- Two of these stand upright on each foot plate of a machine bed and hold up a box beam that runs square to them.
- Datum: the beam's outer face and the floor; positive is towards the middle of the machine.
- Beam: 150 wide, from 0 to +150, underside 160 above the floor. Its lower outer corner is rounded to 20 mm; the lower inner corner has a small step for a weld.
- Foot plate: top face 20 above the floor, from -140 to +380. A levelling screw with a 30 mm head sits at -100 and needs room for a key.
- A 60 mm square tie tube butts against the flat side, centred at +100 and 130 up.
- Loads: 5 kN down; 620 N along the beam, reversing at every stop.
- 480 a year.

The downward load is small: the beam's rounded corner (20 mm) and weld step (8 mm) leave 122 mm of its width to bear on the 20 mm edge, and 5 kN on that is about 2 MPa. What matters is that the bed doesn't rock when the machine reverses. The push comes square to the plate, its weak way, so I use 20 mm S235. As a free cantilever 140 mm tall and 425 mm wide at the root, it gives about 0.01 mm under 620 N.

The top is a cradle cut by laser, with 1 mm of play so the beam drops in. One horn rises to 258 mm on the outside and one to 300 mm on the inside, and both give upright edges to weld to. The cradle's corners have radii of 10 and 3 mm, which stay clear of the beam's rounded corner and its weld step.

The base runs from -75 to +350 mm. It stops 10 mm short of the levelling screw's head, and the solid area under the beam takes the tie tube.

CAD program (CadQuery, mm):

```python
"""Foot web. Cradles the box beam."""

import cadquery as cq

BED_LOW = 160
BEAM_W = 150
FOOT_T = 20

web = (
    cq.Workplane("YZ")
    .workplane(offset=-FOOT_T / 2)
    .polyline([(-75, FOOT_T), (350, FOOT_T), (350, 50), (180, 300), (BEAM_W + 1, 300), (BEAM_W + 1, BED_LOW),
               (0, BED_LOW), (0, 258), (-20, 258), (-75, 100)])
    .close()
    .extrude(FOOT_T)
)
web = web.edges(cq.selectors.NearestToPointSelector((0, BEAM_W + 1, BED_LOW))).fillet(3)
web = web.edges(cq.selectors.NearestToPointSelector((0, 0, BED_LOW))).fillet(10)

result = web
```
